The user of a 3 kg slot cutter steadies and pushes it with a second hand above the gear housing. Design the handle for that hand. Heights are from the axis of its two fixing screws.

- The housing's flat side faces are 65 mm apart. Each has an M8 thread at height 0 and a groove, 8.3 mm wide and 3.2 mm deep, from 10 below to 13 above. The groove leans back 7 degrees, and the handle with it.
- The housing's top is at 34.5 mm. Leave at least 22 mm for fingers above it.
- A gloved hand needs 85 mm between the sides.
- The worst load is a 150 N forward push at the middle of the grip.
- The handle must not turn on its screws, even if one loosens a little.
- It should be warm to the touch and light.
- Make 40,000 a year.

Warm, light and strong enough at this volume means one moulding in PA6-GF30: an oval grip, 31 x 19 mm, on two legs. The grip's middle is 71 mm above the screws, which leaves about 26 mm for fingers, and the legs are about 99 mm apart inside.

The 150 N push gives each leg 75 x 71 = 5.3 Nm at its screw. A key 8 mm wide and 3 mm deep fits the housing's groove and takes this as a couple of about 380 N, as the screw's hole splits the key in two, or 25 MPa on its lower half. The screw therefore only clamps.

The leg is narrowest, 17 mm, some 12 mm above the screw. Counting only its 3 mm web, the stress there is about 31 MPa; the ribs lower it.

A slide from each side hollows the grip and ribs the legs. The grip's walls grow from about 2 mm at the ends to 3 mm near the middle, where a thin web stays between the two cores. Round recesses, 5.5 mm deep, take the washer and the lower part of the screw head; an 8 mm cap head on a 1.6 mm washer stands about 4 mm out.

CAD program (FreeCAD, mm):

```python
"""Handle."""

import math

import FreeCAD as App
import Part
from FreeCAD import Vector

HANDLE_Y = 32.5
GRIP_Z = 71
GRIP_Y = 56
HANDLE_KEY_W, HANDLE_KEY_T, HANDLE_FLOOR = 8, 3, 2.4  # keeps the handle from turning on its screws

X, Y = Vector(1, 0, 0), Vector(0, 1, 0)


def at_x(x):
    """The y-z plane at x; it faces +x."""
    return App.Placement(Vector(x, 0, 0), App.Rotation(Vector(1, 1, 1), 120))


def at_y(y):
    """The x-z plane at y; it faces the near side."""
    return App.Placement(Vector(0, y, 0), App.Rotation(X, 90))


def rect(u0, u1, v0, v1):
    return [(u0, v0), (u1, v0), (u1, v1), (u0, v1)]


def outline(plane, points, r=0, inset=0, height=0):
    """Edges above the plane from corners (u, v) or (u, v, radius), moved inwards by the inset."""
    corners = [Vector(p[0], p[1], height) for p in points]
    count = len(corners)
    area = sum(corners[i - 1].x * corners[i].y - corners[i].x * corners[i - 1].y for i in range(count))
    inward = Vector(0, 0, 1 if area > 0 else -1)

    bends = []
    for i, p in enumerate(points):
        before = (corners[i] - corners[i - 1]).normalize()
        after = (corners[(i + 1) % count] - corners[i]).normalize()
        n0, n1 = inward.cross(before), inward.cross(after)
        corner = corners[i] + (n0 + n1) * (inset / (1 + n0.dot(n1)))
        radius = p[2] if len(p) > 2 else r
        if not radius:
            bends.append([plane.multVec(corner)])
            continue
        convex = before.cross(after).dot(inward) > 0
        radius += -inset if convex else inset
        half = before.getAngle(after) / 2
        length = radius * math.tan(half)
        middle = corner + (after - before).normalize() * (radius / math.cos(half) - radius)
        bend = [corner - before * length, middle, corner + after * length]
        bends.append([plane.multVec(point) for point in bend])

    edges = []
    for i, bend in enumerate(bends):
        if len(bend) == 3:
            edges.append(Part.Arc(*bend).toShape())
        edges.append(Part.LineSegment(bend[-1], bends[(i + 1) % count][0]).toShape())
    return edges


def prism(plane, points, depth, draft=0, r=0):
    """An outline, extruded from the plane; it narrows by the draft."""
    inset = depth * math.tan(math.radians(draft))
    bottom = outline(plane, points, r)
    top = outline(plane, points, r, inset, depth)
    faces = [Part.Face(Part.Wire(edges)) for edges in (bottom, top)]
    for low, high in zip(bottom, top):
        a, b = [v.Point for v in low.Vertexes]
        c, d = [v.Point for v in high.Vertexes]
        if isinstance(low.Curve, Part.Circle):
            angle = math.degrees(low.LastParameter - low.FirstParameter)
            faces.append(Part.makeLine(a, c).revolve(low.Curve.Center, low.Curve.Axis, angle))
        else:
            faces.append(Part.Face(Part.makePolygon([a, b, d, c, a])))
    solid = Part.Solid(Part.Shell(faces))
    if solid.Volume < 0:
        solid.reverse()
    return solid


def cone(y, radius, depth, draft):
    """A round boss about the screw's axis, from y towards the near side."""
    end = radius - depth * math.tan(math.radians(draft))
    return Part.makeCone(radius, end, depth, Vector(0, y, 0), -Y)


def ellipse(y, a, b):
    """The grip's section at y."""
    center = Vector(0, y, GRIP_Z)
    return Part.Wire([Part.Ellipse(center + Vector(a, 0, 0), center + Vector(0, 0, b), center).toShape()])


def with_mirror(shape, normal):
    return shape.fuse(shape.mirror(Vector(0, 0, 0), normal))


def handle_pockets():
    """What the side core forms: the hollow grip, the ribbed leg and the screw's seat."""
    side = at_y(GRIP_Y + 1)
    grip = Part.makeLoft([ellipse(GRIP_Y + 1, 13.4, 7.4), ellipse(1.2, 12.5, 6.5)], True, True)
    floor = prism(at_x(-30), [(0, 0), (35.5, 0), (35.5, 10.5), (52.3, 32.5, 10), (52.3, 70), (0, 70)], 60)
    front = [(-12.6, 64), (-1.2, 60), (1.3, 34, 8), (-1, 12), (-6.2, 10), (-8.6, 34, 8)]
    rear = [(1.2, 60), (13.2, 64), (15.4, 36, 8), (6.8, 16, 6), (6.6, 10.3), (1.2, 12), (3.7, 34, 8)]
    ribs = [prism(side, shape, 24, 0.7, 0.8).cut(floor) for shape in (front, rear)]
    seat = cone(GRIP_Y + 1, 17 / 2, GRIP_Y + 1 - HANDLE_Y - HANDLE_FLOOR, 1)
    screw = cone(37, 8.6 / 2, 9, 0.6)
    return [grip, *ribs, seat, screw]


def make_handle():
    """Upright about its screws; the parting is x = 0."""
    leg = [(GRIP_Y, 84), (GRIP_Y, 31, 12), (40.4, 11, 8), (40.4, -14), (HANDLE_Y, -14), (HANDLE_Y, 12, 6), (49.3, 34, 10), (49.3, 84)]
    legs = with_mirror(with_mirror(prism(at_x(0), leg, 22, 1), X), Y)

    profile = [(-10, 0), (10, 0), (8.8, 14, 6), (18, 33, 12), (15.2, GRIP_Z), (-15.2, GRIP_Z), (-11, 34, 20), (-8.2, 12, 10)]
    side = prism(at_y(60), profile, 120).fuse(Part.makeCylinder(10.3, 120, Vector(0, 60, 0), -Y))

    ends = with_mirror(prism(at_x(0), rect(-GRIP_Y, GRIP_Y, 55, 90), 22, 1), X)
    grip = Part.Face(ellipse(60, 15.5, 9.6)).extrude(Vector(0, -120, 0)).common(ends)

    key = prism(at_x(0), rect(HANDLE_Y - HANDLE_KEY_T, HANDLE_Y + 1, -9.3, 10), HANDLE_KEY_W / 2, 1)
    keys = with_mirror(with_mirror(key, X), Y)

    body = legs.common(side).fuse(grip).fuse(keys).removeSplitter()
    for pocket in handle_pockets():
        body = body.cut(pocket).cut(pocket.mirror(Vector(0, 0, 0), Y))
    return body.removeSplitter()


result = make_handle()
Part.show(result)
```
